This carrier holds the battery, trim plates and connections in one tubular module of an underwater robot. Lengths run aft from the module's front joint, heights from its axis. The bore is 78 mm up to a shoulder at 14 mm, with screw holes 41.2 mm to each side at height 5, and 88 mm behind it; the next module's 78 mm bore begins at 31 mm. The pack is 68 × 37 × 19 mm, weighs 100 g and rests on a 4 mm foam pad. Up to ten 3 mm plates of 14 g, with 3.4 mm holes 12 mm to each side at height −28, must come off from aft. A floating connector's flange seats at 18.4 mm, centred 12 mm to port at height 11, with screws 29 mm apart and a 16 × 6 mm body. A circuit board stands at 50.5 mm, with holes 30.5 mm to each side at height 9.5. 100 a year.

One piece has to place five things in a round bore, so I print it in nylon powder, which needs neither mould nor supports. Two walls and a deck, all 2.5 mm thick, form a frame of 38.7 mm radius that slides into both bores. Two ears screw to the shoulder.

The pack lies across, under the deck, in a room 37.5 mm long. It slides in from starboard to a stop. The foam, squeezed by 1.2 mm, then lifts it behind a 0.7 mm lip, so it needs no strap. A slot in the deck passes its leads.

The plates hang below the pack's floor on two M3 studs in the front wall. Each stud's hexagon head sits in a 5.7 mm pocket and can't turn when the plates' nuts are worked. The rear wall is cut away below the floor, so plates and tool pass from aft.

On the deck stand the connector's block, open on top and elsewhere 1 mm clear of the connector's body, and two posts for the board.

The part in FreeCAD (millimetres):

```python
"""Battery tray. The pack slides in from starboard to a stop, and its pad lifts it behind a lip; the trim plates hang under it on two fixed studs, and come off aft."""

import math

import FreeCAD as App
import Part
from FreeCAD import Vector

MODULE_PITCH = 43
SOCKET_R = 44
SHOULDER_Y = 14  # the shoulder in the module's bore, which the ears are screwed to
PILOT22 = 1.7
CLEAR22 = 2.4
CLEAR3 = 3.4
BOARD_T = 1.6
BOARD_Y = 7.5
BOARD_HOLES = [(30.5, 9.5), (-30.5, 9.5)]
POST_D = 5
POST_L = 7
FACE_X = 12
FACE_Z = 11
FACE_HEADER = (18, 8, 7)
FACE_BODY = (16, 6, 3)
FACE_FLANGE = (38, 9, 1.5)
FACE_GAP, FACE_FLOAT, FACE_SCREW_X, FACE_SEAT_W, FACE_SEAT_T = 0.8, 1, 14.5, 35, 5
FACE_SEAT_Y = BOARD_Y + BOARD_T + FACE_HEADER[2] + FACE_GAP + FACE_FLANGE[2]
CARRIER_R, CARRIER_Y, CARRIER_L, CARRIER_WALL, CARRIER_DECK_Z = 38.7, 6, 42.5, 2.5, 2
CARRIER_TOP, CARRIER_END = CARRIER_DECK_Z + CARRIER_WALL, CARRIER_Y + CARRIER_L
ROOM_Y, ROOM_L = CARRIER_Y + CARRIER_WALL, CARRIER_L - 2 * CARRIER_WALL
EARS = [(41.2, 5), (-41.2, 5)]
EAR_T = 3
EAR_H = 6
BATTERY, PAD, PAD_SQUEEZE, TRAY_FLOOR_X = (68, 37, 19), (50, 30, 4), 1.2, 30
BATTERY_Z = CARRIER_DECK_Z - BATTERY[2]
TRAY_FLOOR_Z = BATTERY_Z - PAD[2] + PAD_SQUEEZE
BATTERY_SLOT_END, BATTERY_SLOT_W, BATTERY_LIP, BATTERY_LIP_Y, BATTERY_LIP_W = (-26, 22.5), 8, 0.7, 37, 9
TRIM_STUDS = [(12, -28), (-12, -28)]
STUD_BOSS_D, STUD_POCKET_FLATS, STUD_POCKET_L, STUD_WEB, STUD_RECESS_D, STUD_RECESS_L = 12.4, 5.7, 2.2, 2, 10, 2  # each stud's head is keyed in a hexagon, and drawn in by a thin nut with a box spanner
STUD_HEAD_Y = CARRIER_Y + STUD_POCKET_L
TRIM_SEAT_Y = STUD_HEAD_Y + STUD_WEB + STUD_RECESS_L


def rods(places, y, d, length):
    """Cylinders along the hull that end at y, one at each (x, z)."""
    return [Part.makeCylinder(d / 2, length, Vector(x, y - length, z), Vector(0, 1, 0)) for x, z in places]


def drill(shape, places, y, d, depth):
    """Holes that run forward from y, one at each (x, z)."""
    return shape.cut(rods(places, y, d, depth))


def prism(points, y, length):
    """A polygon of (x, z) points, drawn at y and extruded aft."""
    corners = [Vector(x, y, z) for x, z in points]
    return Part.Face(Part.makePolygon(corners + corners[:1])).extrude(Vector(0, length, 0))


def segment(r, top, y):
    """The part of a circle from top down to r below it; the frame's foot is thus flat, at height -34.2."""
    foot = top - r
    top_x, foot_x = math.sqrt(r**2 - top**2), math.sqrt(r**2 - foot**2)
    a, b = Vector(foot_x, y, foot), Vector(top_x, y, top)
    c, d = Vector(-top_x, y, top), Vector(-foot_x, y, foot)
    return Part.Face(Part.Wire([
        Part.Arc(a, Vector(r, y, 0), b).toShape(),
        Part.LineSegment(b, c).toShape(),
        Part.Arc(c, Vector(-r, y, 0), d).toShape(),
        Part.LineSegment(d, a).toShape(),
    ]))


def plug_seat(open_to):
    """The block that the face plug floats on; its slot, open up (1) or down (-1), lets the plug's lead in."""
    height = 2 * (FACE_Z - CARRIER_TOP)
    seat = Part.makeBox(FACE_SEAT_W, FACE_SEAT_T, height, Vector(FACE_X - FACE_SEAT_W / 2, FACE_SEAT_Y, CARRIER_TOP))
    top_edges = [e for e in seat.Edges
                 if e.BoundBox.YLength > FACE_SEAT_T / 2 and e.CenterOfMass.z > CARRIER_TOP + height - 0.1]
    seat = seat.makeChamfer(1, top_edges)
    slot_w, slot_h = FACE_BODY[0] + 2 * FACE_FLOAT, FACE_BODY[1] + 2 * FACE_FLOAT + 4
    seat = seat.cut(Part.makeBox(slot_w, FACE_SEAT_T, slot_h,
                                 Vector(FACE_X - slot_w / 2, FACE_SEAT_Y, FACE_Z + open_to * 2 - slot_h / 2)))
    screws = [(FACE_X + s * FACE_SCREW_X, FACE_Z) for s in (1, -1)]
    return drill(seat, screws, FACE_SEAT_Y + FACE_SEAT_T, PILOT22, FACE_SEAT_T)


def carrier():
    """Two walls and a deck that slide into the module's bore: two ears for its shoulder, the face plug's seat, and posts for the board."""
    frame = segment(CARRIER_R, CARRIER_TOP, CARRIER_Y).extrude(Vector(0, CARRIER_L, 0))
    frame = frame.cut(Part.makeBox(3 * CARRIER_R, ROOM_L, 2 * CARRIER_R,
                                   Vector(-1.5 * CARRIER_R, ROOM_Y, CARRIER_DECK_Z - 2 * CARRIER_R)))
    bore = Part.makeCylinder(SOCKET_R - 0.3, EAR_T, Vector(0, SHOULDER_Y, 0), Vector(0, 1, 0))
    parts = []
    for x, z in EARS:
        ear = Part.makeBox(2 * EAR_H, EAR_T, EAR_H, Vector(x - EAR_H, SHOULDER_Y, z - EAR_H / 2)).common(bore)
        parts.append(drill(ear, [(x, z)], SHOULDER_Y + EAR_T, CLEAR22, EAR_T))
    post_end = MODULE_PITCH + BOARD_Y
    for x, z in BOARD_HOLES:
        parts.append(Part.makeBox(POST_D - 1, POST_L - 2, z - CARRIER_TOP,
                                  Vector(x - (POST_D - 1) / 2, post_end - POST_L, CARRIER_TOP)))
    parts += rods(BOARD_HOLES, post_end, POST_D, POST_L)
    parts.append(plug_seat(1))
    frame = frame.multiFuse(parts).removeSplitter()
    return drill(frame, BOARD_HOLES, post_end, PILOT22, POST_L - 1)


tray = carrier()
tray = tray.fuse(Part.makeBox(2 * TRAY_FLOOR_X, ROOM_L, CARRIER_WALL,
                              Vector(-TRAY_FLOOR_X, ROOM_Y, TRAY_FLOOR_Z - CARRIER_WALL)))
# a nut driver's way to the plates
tray = tray.cut(Part.makeBox(2 * CARRIER_R, 4 * CARRIER_WALL, CARRIER_R,
                             Vector(-CARRIER_R, CARRIER_END - 2 * CARRIER_WALL, TRAY_FLOOR_Z - CARRIER_WALL - CARRIER_R)))

# for the pack's leads
slot_x, slot_y = BATTERY_SLOT_END
slot_r = BATTERY_SLOT_W / 2
a = Vector(-CARRIER_R - 1, slot_y - slot_r, CARRIER_DECK_Z)
b = Vector(slot_x, slot_y - slot_r, CARRIER_DECK_Z)
c = Vector(slot_x, slot_y + slot_r, CARRIER_DECK_Z)
d = Vector(-CARRIER_R - 1, slot_y + slot_r, CARRIER_DECK_Z)
slot = Part.Wire([
    Part.LineSegment(a, b).toShape(),
    Part.Arc(b, Vector(slot_x + slot_r, slot_y, CARRIER_DECK_Z), c).toShape(),
    Part.LineSegment(c, d).toShape(),
    Part.LineSegment(d, a).toShape(),
])
tray = tray.cut(Part.Face(slot).extrude(Vector(0, 0, CARRIER_WALL)))

end = BATTERY[0] / 2 + 0.2
stop = Part.makeBox(CARRIER_WALL, BATTERY_LIP_W, BATTERY[2] / 2,
                    Vector(end, BATTERY_LIP_Y - BATTERY_LIP_W, CARRIER_DECK_Z - BATTERY[2] / 2))
lip = prism([(-end + x, CARRIER_DECK_Z + z) for x, z in [(0, 0), (-4, 0), (-1, -BATTERY_LIP), (0, -BATTERY_LIP)]],
            BATTERY_LIP_Y - BATTERY_LIP_W, BATTERY_LIP_W)
bosses = rods(TRIM_STUDS, TRIM_SEAT_Y, STUD_BOSS_D, TRIM_SEAT_Y - ROOM_Y)
tray = tray.multiFuse([stop, lip] + bosses).removeSplitter()

tray = drill(tray, TRIM_STUDS, TRIM_SEAT_Y, STUD_RECESS_D, STUD_RECESS_L)
tray = drill(tray, TRIM_STUDS, TRIM_SEAT_Y, CLEAR3, TRIM_SEAT_Y - CARRIER_Y)
corner_r = STUD_POCKET_FLATS / 2 / math.cos(math.pi / 6)
for x, z in TRIM_STUDS:
    hexagon = [(x + corner_r * math.cos(i * math.pi / 3), z + corner_r * math.sin(i * math.pi / 3)) for i in range(6)]
    tray = tray.cut(prism(hexagon, CARRIER_Y, STUD_POCKET_L))

result = tray.removeSplitter()
Part.show(result)
```
